Needed: a bracket that hangs one dosing pump on a vertical plate and lets a technician take it off without removing any screw from the plate. Datum: the pump's axis, and the underside of its flange; depths run away from the motor.

- The flange offers two M3 screws at x = ±15.5, y = 15.5 mm.
- Below the flange, the pump's body reaches x = ±13.3 and y = 13.3 mm, with a 0.5 mm fillet at the corner. It reaches furthest at round ribs, 7.5 mm across and centred at x = ±9.5, y = 9.5 mm.
- The plate's face is at x = 22 mm. It holds two M4 button-head screws, heads 7.6 mm across, at y = 36 mm, 24 and 54 mm deep.
- In use the motor is at the bottom, so gravity pulls the pump toward its motor end.
- Pump mass 0.55 kg; transport shocks of 3 g.
- Spilt aqueous reagents are possible.
- 2,400 a year.

One bend joins the two planes: a top plate under the pump's flange and a leg flat on the vertical plate. The leg has two keyholes with 4.2 mm slots and 8.5 mm entries that pass the screw heads. The entries lie on the motor's side, so the pump's weight pulls the slots' closed ends on to the screws. To remove it, loosen both screws and slide the pump 7 mm.

The top plate's edge is at y = 14 mm, 0.7 mm clear of the body's side but only 0.2 mm clear of its fillet. The M3 holes have 0.2 mm of play too, so hold the bracket away from the body while tightening its screws. Ears reach round each M3 hole.

Mild steel, 3 mm thick, is laser cut and bent. At 3 g the pump pulls with 16 N. The plate is weakest on a slant, 11.7 mm wide from the notch beside the bend to the arm's inner corner, 30 mm from the axis. That is 480 / 17.5 = 27 MPa, so the bracket is stiff rather than just strong enough. Zinc plating protects it from splashes.

The model, in CadQuery:

```python
"""Pump bracket, drawn with the motor up, which is upside down from its use. Origin on the pump's axis, at the underside of the flange; depths run along -Z."""

import cadquery as cq

M3 = 3
CLEAR = {M3: 3.4}
PLATE_X = 22  # inner face
EDGE_R = 3
BOLT_SQUARE = 31
HANGER_T, HANGER_EAR, HANGER_Y, HANGER_LEG_Y, HANGER_ARM_X, HANGER_DROP = 3, 4.2, (14, 22.5), (25, 47), 6, 62
KEYHOLE_Y, KEYHOLE_DROPS, KEYHOLE_W, KEYHOLE_D, KEYHOLE_SLIDE = 36, (24, 54), 4.2, 8.5, 7


def hanger_plate():
    """The pump bracket's top, up to the start of its bend."""
    bolt, root = BOLT_SQUARE / 2, PLATE_X - 2 * HANGER_T
    side, low, inner = bolt + HANGER_EAR, bolt - HANGER_EAR, bolt - HANGER_EAR + 0.5
    points = [
        (root, HANGER_LEG_Y[1]),
        (HANGER_ARM_X, HANGER_LEG_Y[1]),
        (HANGER_ARM_X, HANGER_LEG_Y[0] + 6),
        (HANGER_ARM_X - 6, HANGER_LEG_Y[0]),
        (-side, HANGER_LEG_Y[0]),
        (-side, low),
        (-inner - 2.5, low),
        (-inner, HANGER_Y[0]),
        (inner, HANGER_Y[0]),
        (inner + 2.5, low),
        (side, low),
        (side, HANGER_Y[1] - 2),
        (root, HANGER_Y[1]),
    ]
    plate = cq.Workplane("XY").polyline(points).close().extrude(-HANGER_T)
    for x, y, radius in [
        (HANGER_ARM_X, HANGER_LEG_Y[1], 3),
        (-side, HANGER_LEG_Y[0], 3),
        (-side, low, 2),
        (side, low, 2),
    ]:
        corner = cq.selectors.NearestToPointSelector((x, y, -HANGER_T / 2))
        plate = plate.edges(corner).fillet(radius)
    return plate


root = PLATE_X - 2 * HANGER_T

# The bent leg
leg = (
    cq.Workplane("XZ", origin=(0, HANGER_LEG_Y[0], 0))
    .moveTo(root - 1, 0)
    .lineTo(root, 0)
    .tangentArcPoint((PLATE_X, -2 * HANGER_T), relative=False)
    .lineTo(PLATE_X, -HANGER_DROP)
    .lineTo(PLATE_X - HANGER_T, -HANGER_DROP)
    .lineTo(PLATE_X - HANGER_T, -2 * HANGER_T)
    .tangentArcPoint((root, -HANGER_T), relative=False)
    .lineTo(root - 1, -HANGER_T)
    .close()
    .extrude(-(HANGER_LEG_Y[1] - HANGER_LEG_Y[0]))
    .faces("<Z")
    .edges("|X")
    .fillet(EDGE_R)
)

bolt_holes = (
    cq.Workplane("XY")
    .pushPoints([(i * BOLT_SQUARE / 2, BOLT_SQUARE / 2) for i in (-1, 1)])
    .circle(CLEAR[M3] / 2)
    .extrude(-HANGER_T)
)

keyhole_slots = (
    cq.Workplane("YZ", origin=(PLATE_X, 0, 0))
    .pushPoints([(KEYHOLE_Y, KEYHOLE_SLIDE / 2 - drop) for drop in KEYHOLE_DROPS])
    .slot2D(KEYHOLE_SLIDE + KEYHOLE_W, KEYHOLE_W, 90)
    .extrude(-HANGER_T)
)
keyhole_heads = (
    cq.Workplane("YZ", origin=(PLATE_X, 0, 0))
    .pushPoints([(KEYHOLE_Y, KEYHOLE_SLIDE - drop) for drop in KEYHOLE_DROPS])
    .circle(KEYHOLE_D / 2)
    .extrude(-HANGER_T)
)

hanger = hanger_plate().union(leg).cut(bolt_holes).cut(keyhole_slots).cut(keyhole_heads)

result = hanger
```
